- Moves a telescopic fork's first member 965 mm out and back.
- Hangs under a flat seat 72 mm wide, between sheaves that leave 68 mm.
- Driven by a gear of module 4, 20°, 50 teeth, 30 mm wide, its axis 127.75 mm below the seat.
- Datum: the point above the gear's axis with the fork fully out. With the fork home, the gear meets the rack 965 mm in front of it.
- M12 screws come down through the seat 10 mm behind the datum and 210, 460, 710, 850 and 980 in front.
- Load: 4 kN along the rack, 12 kN if the other fork runs free. Open grease.
- A dozen a year.

The gear's pitch radius is 100 mm, so the pitch line lies 27.75 below the seat. With 4 mm of tooth above it, the bar is 31.75 high. A width of 28.6 mm nearly matches the gear and keeps well clear of the sheaves.

The stroke covers 965 / 12.57 = 76.8 teeth. I cut 84, which leaves about three and a half past the gear's axis at each end, so the mesh is always full. The row is placed with a gap exactly on the datum, so the gear's timing is known at assembly. Gaps are 0.2 mm wide of nominal for backlash.

The six screws enter blind M12 threads in the back, 13 mm deep, and never reach the teeth. Clamped with 30 kN each, at a friction of 0.12, they hold about 22 kN against the 12.

The rack is sawn from 42CrMo4 flat bar, tapped and cut, then its teeth are hardened against wear in open grease.

CAD program (FreeCAD, mm):

```python
"""Rack."""

import math
import FreeCAD as App
import Part
from FreeCAD import Vector

INCH = 25.4
DOWN = Vector(0, 0, -1)
STROKE = 965
RIB_SCREWS_Y = (-520, -390, -250, 0, 250, 470)
MODULE = 4
RACK_TEETH = 84
BACKLASH = 0.2
TOOTH_PITCH = MODULE * math.pi
RACK_W, RACK_H, RACK_FROM = 1.125 * INCH, 1.25 * INCH, -80.5 * TOOTH_PITCH
IDLER_Y = -505
COARSE = {5: 0.8, 6: 1, 8: 1.25, 10: 1.5, 12: 1.75, 14: 2, 16: 2}


def tapped(at, along, d, depth):
    """A hole that enters at a point. A thread is drawn at its major diameter; a blind hole ends in the drill's point."""
    pitch = COARSE[d]
    core = round(d + 0.01 - pitch, 1)
    drilled = depth + 3 * pitch
    return [
        Part.makeCylinder(d / 2, depth, at, along),
        Part.makeCylinder(core / 2, drilled, at, along),
        Part.makeCone(core / 2, 0, 0.3 * core, at + along * drilled, along),
    ]


def mirrored(*half):
    """The corners of an outline that is symmetric about u = 0."""
    return *half, *((-u, v) for u, v in reversed(half))


RACK_Y = IDLER_Y + STROKE  # the gap that meets the idler with the forks out
RACK_HOLES = [tapped(Vector(0, y - RACK_Y, 0), DOWN, 12, 13) for y in RIB_SCREWS_Y]


def make_rack():
    """Its back on z = 0, a gap on y = 0."""
    lean, line = math.tan(math.radians(20)), MODULE - RACK_H
    half = TOOTH_PITCH / 4 + BACKLASH / 2
    gap = mirrored((-half - MODULE * lean, -RACK_H), (1.25 * MODULE * lean - half, line + 1.25 * MODULE))
    teeth = [(RACK_FROM + (i + 0.5) * TOOTH_PITCH + u, v) for i in range(RACK_TEETH) for u, v in gap]
    end = RACK_FROM + RACK_TEETH * TOOTH_PITCH
    corners = [(RACK_FROM, 0), (RACK_FROM, -RACK_H), *teeth, (end, -RACK_H), (end, 0), (RACK_FROM, 0)]
    outline = Part.makePolygon([Vector(-RACK_W / 2, u, v) for u, v in corners])
    rack = Part.Face(outline).extrude(Vector(RACK_W, 0, 0))
    for hole in RACK_HOLES:
        for tool in hole:
            rack = rack.cut(tool)
    return rack


result = make_rack()
Part.show(result)
```
